Between the tail arm and each front arm of a small tricopter, the two centre plates need a spacer that ties them together and closes the side. The plates lie 36 mm apart. Take as datum the point midway between two M3 through-bolts that stand 59 mm apart. The lower plate has 3 mm locating holes 21 mm to each side of it along the bolt line and 0.8 mm outboard. A battery's corner comes within 3.7 mm of the bolt line on the inboard side, near the datum. A hard landing can push up to 250 N from the lower plate into the spacer. Left and right sides are mirror images, and 1,000 pieces are needed a year.

One moulding in glass-filled nylon can serve both sides if it is symmetrical about its middle, so that turning it round fits the other side. That halves the tooling.

Two round posts, 7.4 mm at the foot, take the bolts and the load. At the narrower top a post has about 23 mm² left round its hole, so even 250 N on one post gives only 11 MPa. A wall 2.8 mm thick at the foot joins them. It sits 1.9 mm outboard of the bolt line, away from the battery's corner.

The bolt holes are 36 mm long, so they are cored from both ends and narrow to 3.4 mm in the middle; cored from one end, the draft would open the mouth twice as far. Outer faces taper by 0.6 degrees, and 1 mm fillets join wall and posts. Two 2.8 mm pegs on small bosses place the foot. An arch 34 mm wide and 8 high opens the foot between them.

CAD program (CadQuery, mm):

```python
"""Side wall."""

import math
import cadquery as cq

BAY = 36  # between the centre plates
DRAFT, PIN_DRAFT = 1, 0.6  # degrees: the peg bosses taper by five times the first; wall, posts and cored holes by the second
LEAD = 0.4  # lead-in chamfers
BLEND = 1  # inside corners of mouldings
CLEAR = {2.5: 2.8, 3: 3.4}  # clearance holes
FOOT_PEG_D = 2.8
FOOT_PEG_HIGH = 1.6
FOOT_BOSS_D = 4
SIDE_SPAN = 59
SIDE_WALL, SIDE_POST, SIDE_ARCH = 2.8, 7.4, (34, 8)
SIDE_PEGS, SIDE_BOSS_HIGH = [(21, 0.8), (-21, 0.8)], 4


def tan(degrees):
    return math.tan(math.radians(degrees))


def turned(profile):
    """A body of revolution about z through (radius, z) corners."""
    return cq.Workplane("XZ").polyline(profile).close().revolve(360, (0, 0, 0), (0, 1, 0))


def foot_peg():
    radius = FOOT_PEG_D / 2
    return turned([(0, 0), (radius, 0), (radius, FOOT_PEG_HIGH - LEAD), (radius - LEAD, FOOT_PEG_HIGH), (0, FOOT_PEG_HIGH)])


def side_arch():
    """The opening in the foot of a side wall."""
    span, rise = SIDE_ARCH
    top = span / 2 - rise / tan(70)
    return (
        cq.Workplane("XZ")
        .polyline([(-span / 2, 0), (span / 2, 0), (top, rise), (-top, rise)])
        .close()
        .extrude(SIDE_POST, both=True)
        .edges("|Y")
        .edges(">Z")
        .fillet(rise - 1)
    )


bore, mouth = CLEAR[3] / 2, CLEAR[3] / 2 + BAY / 2 * tan(PIN_DRAFT)
post = turned(
    [(0, 0), (SIDE_POST / 2, 0), (SIDE_POST / 2 - BAY * tan(PIN_DRAFT), BAY), (0, BAY)]
).translate((SIDE_SPAN / 2, 0, 0))
wall = (
    cq.Workplane("XY")
    .center(0, (SIDE_POST - SIDE_WALL) / 2 - 0.4)
    .rect(SIDE_SPAN, SIDE_WALL)
    .extrude(BAY, taper=PIN_DRAFT)
    .union(post)
    .union(post.rotate((0, 0, 0), (0, 0, 1), 180))
)
# the upright corners between wall and posts
wall = (
    wall.edges()
    .filter(lambda e: e.BoundingBox().zlen > BAY - 1 and abs(e.Center().x) < SIDE_SPAN / 2)
    .fillet(BLEND)
)

core = turned([(0, 0), (mouth, 0), (bore, BAY / 2), (mouth, BAY), (0, BAY)])  # cored from both ends
for x in (-SIDE_SPAN / 2, SIDE_SPAN / 2):
    wall = wall.cut(core.translate((x, 0, 0)))
wall = wall.cut(side_arch())

boss = turned(
    [
        (0, 0),
        (FOOT_BOSS_D / 2, 0),
        (FOOT_BOSS_D / 2 - SIDE_BOSS_HIGH * tan(5 * DRAFT), SIDE_BOSS_HIGH),
        (0, SIDE_BOSS_HIGH),
    ]
)
peg = foot_peg().rotate((0, 0, 0), (1, 0, 0), 180)
for x, y in SIDE_PEGS:
    wall = wall.union(boss.translate((x, y, 0))).union(peg.translate((x, y, 0)))

result = wall
```
